- Job: smooth the water's way round the lower end of a motor capsule in a pool vacuum's suction duct, and hold down the cowl above it.
- Datum: capsule axis; heights from the pool floor, y forward.
- Capsule foot: 42.4 mm across from 44.6 to 47.8 mm high; its end face is at 42 mm.
- Arm from the capsule to the rear: 22 mm wide, underside at 49.5 mm.
- Cowl: 69.2 mm outside, lower edge at 60.3 mm. It has a window on each side, from y = 4.7 to 12.3 mm and 75.8 to 80.5 mm high, where its inside radius is 32.6 mm.
- Duct bore: 125 mm.
- Fitted from below, by hand, after the capsule is in place.
- Pool water to 3 m; it must fill and drain by itself.
- 20,000 a year.

The cap has to guide water, locate on the capsule and clasp the cowl without separate fasteners. Polypropylene suits it: it withstands pool water and bends well at a snap hook. It is injection moulded with a 2.2 mm wall.

The bowl is egg-shaped, about 95 mm long, and its tail runs back to y = −60 mm to fair the arm's underside. A notch about 23 mm wide clears the arm. Inside, a ring slips over the capsule foot with about 0.2 mm of play and centres the cap. A short peg under the foot limits how far the cap can be pushed up.

Two arms rise 20 mm above the rim, and their barbs, 16 mm up, catch the cowl's windows by about 0.8 mm. Bending an arm 1.8 mm thick at its root that far strains it by 1.5 × 1.8 × 0.8 / 16² = 0.84 percent. Twelve holes of about 2 mm let water in and out of the bowl outside the ring. None of them opens inside the ring, and with these alone water about 7 mm deep would stay between the bowl's floor and the capsule foot. A 5 mm hole through the floor on the centre line at y = −10 mm, the lowest place, therefore drains the room inside the ring, and a slot about 4 mm wide down the full height of the ring's rear lets air pass.

CAD program (CadQuery, mm):

```python
"""Pod cap."""

import math
import cadquery as cq

LEAST_DRAFT = 0.6
HOOK_ARM, BARB = 1.4, 1.0  # the barbs catch by 0.75
ARM_X = 11
ARM_LOW = 49.5
CAPSULE_LOW = 42
CAPSULE_FOOT_R = 21.2  # centres the pod cap
CAP_PLAN = [(0, 35), (25, 24), (36.5, -5), (31, -27), (22, -43), (17, -54), (0, -60)]
CAP_CENTRE_Y, CAP_WALL = -10, 2.2
CAP_LEVELS = [(33, 0.2), (34.2, 0.5), (37.5, 0.76), (43.5, 0.92), (51, 0.98), (60, 1)]  # height, share of the plan
CAP_HOLES = [(0, 28.5), (0, -35), *((s * x, y) for s in (-1, 1) for x, y in ((12.4, 23), (24, 11), (31, -2), (24, -13), (8, -30)))]
CAP_HOOK = (32.4, 5, 12, 76)  # radius, y and catch height of the cap's two hooks
CAP_DRAIN, CAP_SLOT = 5, 4  # hole that drains the room under the capsule's foot, and width of the ring's air slot


def slope(angle):
    return math.tan(math.radians(angle))


def paired(half):
    """A whole outline from its right half."""
    return half + [(-x, y) for x, y in half[::-1] if x]


def drafted(x0, x1, y0, y1, z, height, angle=LEAST_DRAFT):
    """An oblong raised from height z, leaning in by the draft angle."""
    lean = 2 * abs(height) * slope(angle)
    return (
        cq.Workplane("XY", origin=((x0 + x1) / 2, (y0 + y1) / 2, z))
        .rect(x1 - x0, y1 - y0)
        .workplane(offset=height)
        .rect(x1 - x0 - lean, y1 - y0 - lean)
        .loft(ruled=True)
    )


def turned(points):
    """A profile (r, z) turned about z."""
    return cq.Workplane("XZ").polyline(points).close().revolve(360, (0, 0, 0), (0, 1, 0))


def peg(d, z0, z1, x=0, y=0, angle=LEAST_DRAFT):
    """A round boss or core pin, d across at z0 and thinner at z1."""
    height = z1 - z0
    return cq.Solid.makeCone(d / 2, d / 2 - height * slope(angle), height, cq.Vector(x, y, z0))


def cap_shell(inset):
    """The pod cap's egg-shaped bowl, or the room inside it."""
    plan = paired(CAP_PLAN)

    def level(z, share):
        sink = inset * (1 - share ** 3)
        share -= inset * share ** 3 / 36
        points = [
            cq.Vector(x * share, CAP_CENTRE_Y + (y - CAP_CENTRE_Y) * (share + inset * 0.004), z + sink)
            for x, y in plan
        ]
        edge = cq.Edge.makeSpline(points, periodic=True, parameters=list(range(len(points) + 1)))
        return cq.Face.makeFromWires(cq.Wire.assembleEdges([edge])).outerWire()

    return cq.Workplane(obj=cq.Solid.makeLoft([level(*row) for row in CAP_LEVELS]))


def cap_notch():
    return (
        cq.Workplane("XZ", origin=(0, -30, 0))
        .polyline(paired([(ARM_X + 0.3, ARM_LOW - 0.5), (ARM_X + 0.5, CAP_LEVELS[-1][0] + 2)]))
        .close()
        .extrude(35)
        .edges("|Y and <Z")
        .fillet(4)
    )


def make_pod_cap():
    """Nose of the pod; it hooks into the cowl, so that the two clasp the capsule from both ends."""
    bore, ring_top, rim = CAPSULE_FOOT_R + 0.25, ARM_LOW - 0.8, CAP_LEVELS[-1][0]
    r, y0, y1, catch = CAP_HOOK
    cap = cap_shell(0).cut(cap_shell(CAP_WALL))

    ring = turned([(bore - 0.25, 30), (bore + 1.95, 30), (bore + 1.55, ring_top), (bore + 0.45, ring_top), (bore, ring_top - 0.8)])
    ring = ring.cut(drafted(-CAP_SLOT / 2, CAP_SLOT / 2, -25, -20, ring_top + 1, -20))  # air slot at the rear
    strip = drafted(20, 40, y0, y1, 40, 45)
    root = turned([(r - 2.1, 41), (r + 4, 41), (r + 4, rim + 1), (r - 1.8, rim + 1)]).intersect(strip)
    for feature in (ring, root, root.mirror("YZ")):
        cap = cap.union(feature.intersect(cap_shell(CAP_WALL / 2)))

    arm = turned([
        (r - 1.7, rim - 1), (r + 0.1, rim - 1), (r, catch), (r + BARB, catch),
        (r + BARB, catch + 0.5), (r - 0.3, catch + 4), (r - HOOK_ARM, catch + 4),
    ]).intersect(strip)
    cap = cap.union(arm).union(arm.mirror("YZ"))
    cap = cap.union(cq.Workplane(obj=peg(3, CAP_LEVELS[0][0] + 1.5, CAPSULE_LOW - 0.2)))  # meets the capsule's foot

    cap = cap.cut(cap_notch()).cut(cq.Workplane(obj=peg(CAP_DRAIN, 30, 40, 0, CAP_CENTRE_Y, 0.5)))
    for x, y in CAP_HOLES:
        cap = cap.cut(cq.Workplane(obj=peg(2, 30, 58, x, y, 0.5)))
    return cap


result = make_pod_cap()
```
